A plug's metal shell must touch the mouth of its cage on all four sides, so that radio noise stays inside.
- Datum: cage stop, plug's underside, mid-width; x toward the nose, z up, in mm.
- Shell: 13.55×8.55, corners R0.4; below z 7.6 its sides draw in by 0.75°, to 13.35 wide at the underside. A recess runs round it, 0.1 deep from x 1.4 to 9.6 and 0.25 deep behind x 1.4.
- Cage mouth: 14×8.95. Press each contact in by 0.05 to 0.3.
- Leave 6.2 free in the middle of the underside for the cage's latch tongue.
- Two pits in the shell's top, centred at y ±3.6, 2 wide, x 4.9 to 6.6, down to z 7.8, may be used to hold the part.
- It must stay put as the plug slides in and out, and go on over the nose.
- 0 to 70 °C; 200,000 a year.

Contact on four sides within a 0.1 mm recess calls for thin spring strip: 301 stainless, 0.06 mm, from a progressive die. The band is a C, open 6.2 mm underneath, which clears the tongue and lets it spring on over the nose.

Fifteen fingers rise at 8.5° to crests about 0.37 mm beyond the shell. With the plug centred, the cage presses them in by 0.15 mm at the sides and 0.17 mm above and below. Over a 3 mm length that bends them to about 3 × 190,000 × 0.06 × 0.17/(2 × 3²) = 320 MPa. Their tips turn back inwards, so they do not catch the cage.

The band lies 0.04 mm below the shell's top, its underside and the widest line of its sides, at z 7.6, which therefore stop the fingers before they are flattened, at an estimated 700 MPa, to be tested. Lower down, the band's straight sides stand up to about 0.05 mm outside the shell's tapered ones, but still within that line.

Two lanced tabs, 1.6 mm wide, are bent 18° into the pits after fitting. They hold the band as the plug goes in; the recess's front end holds it as the plug comes out.

The part in CadQuery (millimetres):

```python
"""EMI spring band. It is sprung on over the nose, and its two lances are then pressed into the top shell's pits.

They hold it as the plug goes in, and the end of its recess holds it as the plug comes out."""

from math import copysign, cos, radians, sin, tan
import cadquery as cq

BODY_W = 13.55
BODY_H = 8.55
TONGUE_ROOM = 6.2
HEAD_TOP = 9.5
SEAM = 7.6
EDGE_R = 0.4
BAND_X, BAND_END = 0.4, 9.5
BAND_T = 0.06
BAND_SINK = 0.1
BAND_W, BAND_H = (size + 2 * (BAND_T - BAND_SINK) for size in (BODY_W, BODY_H))
SLOT_END, FINGER_ROOT, FINGER_CREST, SLOT_W = 4, 3.8, 1, 0.4
RISE, TIP_FALL = 8.5, 6  # degrees; the cage's opening of 14 x 8.95 presses each finger in by 0.15 or more
TOP_COMB, TOP_SLOTS, SIDE_COMB, SIDE_SLOTS = 12, (-4.2, -1.4, 1.4, 4.2), 7.2, (-1.3, 1.3)
LOW_COMB, LOW_Y = (TOP_COMB - TONGUE_ROOM) / 2, (TOP_COMB + TONGUE_ROOM) / 4  # on both sides of the cage's tongue
LANCE_ROOT, LANCE_X, LANCE_Y, LANCE_L, LANCE_W, LANCE_GAP = 6.6, 6.4, 3.6, 1.5, 1.6, 0.2
LANCE_ANGLE = 18
LANCE_TIP = (LANCE_X - LANCE_L * cos(radians(LANCE_ANGLE)), -LANCE_L * sin(radians(LANCE_ANGLE)))


def block(x0, x1, width, z0, z1, ys=(0,)):
    """A pad or pocket at each of ys, from z0 to z1."""
    return (
        cq.Workplane("XY", origin=((x0 + x1) / 2, 0, z0))
        .pushPoints([(0, y) for y in ys])
        .rect(x1 - x0, width)
        .extrude(z1 - z0)
    )


def strip(points, radius, thickness, width, y=0):
    """An even strip, bent along (x, z) points."""
    points = [cq.Vector(x, z) for x, z in points]
    normals = [cq.Vector(a.y - b.y, b.x - a.x).normalized() for a, b in zip(points, points[1:])]
    mitres = [
        (m + n) * (thickness / 2 / (1 + m.dot(n)))
        for m, n in zip(normals[:1] + normals, normals + normals[-1:])
    ]
    left = [p + m for p, m in zip(points, mitres)]
    right = [p - m for p, m in zip(points, mitres)]
    bent = (
        cq.Workplane("XZ", origin=(0, y, 0))
        .polyline([(p.x, p.y) for p in left + right[::-1]])
        .close()
        .extrude(width / 2, both=True)
    )
    for i in range(1, len(points) - 1):
        turn = copysign(thickness / 2, normals[i - 1].cross(normals[i]).z)
        for corner, r in ((left[i], radius - turn), (right[i], radius + turn)):
            bent = bent.edges(cq.selectors.NearestToPointSelector((corner.x, y, corner.y))).fillet(r)
    return bent


def lean(length, angle):
    return length * tan(radians(angle))


def both(y):
    return (-y, y)


def comb(width, slots):
    """Spring fingers. Their tips stand clear of the shell, so that they bend over their whole length."""
    crest = lean(FINGER_ROOT - FINGER_CREST, RISE)
    tip = crest - lean(FINGER_CREST - BAND_X, TIP_FALL)
    fingers = strip(
        [(SLOT_END, 0), (FINGER_ROOT, 0), (FINGER_CREST, crest), (BAND_X, tip)], EDGE_R + BAND_T / 2, BAND_T, width
    )
    return fingers.cut(block(0, SLOT_END, SLOT_W, -1, 1, ys=slots))


pressed = True

top, tip_x = (BODY_H + BAND_H - BAND_T) / 2, LANCE_X - LANCE_L
band = (
    cq.Workplane("XY", origin=(SLOT_END, 0, BODY_H / 2))
    .box(BAND_END - SLOT_END, BAND_W, BAND_H, centered=(False, True, True))
    .edges("|X")
    .fillet(EDGE_R + BAND_T)
    .faces("|X")
    .shell(-BAND_T)
    .cut(block(SLOT_END, BAND_END, TONGUE_ROOM, -0.5, 0.5))  # open for the cage's tongue
)
band = band.union(comb(TOP_COMB, TOP_SLOTS).translate((0, 0, top)))
for side in both(1):
    band = band.union(
        comb(SIDE_COMB, SIDE_SLOTS)
        .rotate((0, 0, 0), (1, 0, 0), -90 * side)
        .translate((0, side * (BAND_W - BAND_T) / 2, BODY_H / 2))
    )
    band = band.union(
        comb(LOW_COMB, [0]).rotate((0, 0, 0), (1, 0, 0), 180).translate((0, side * LOW_Y, BODY_H - top))
    )
band = band.cut(
    block(tip_x - LANCE_GAP, LANCE_ROOT, LANCE_W + 2 * LANCE_GAP, SEAM, HEAD_TOP, ys=both(LANCE_Y))
)
if pressed:
    for y in both(LANCE_Y):
        lance = [(LANCE_ROOT, top), (LANCE_X, top), (LANCE_TIP[0], LANCE_TIP[1] + top)]
        band = band.union(strip(lance, EDGE_R + BAND_T / 2, BAND_T, LANCE_W, y))
else:
    band = band.union(block(tip_x, LANCE_ROOT, LANCE_W, top - BAND_T / 2, top + BAND_T / 2, ys=both(LANCE_Y)))

result = band
```
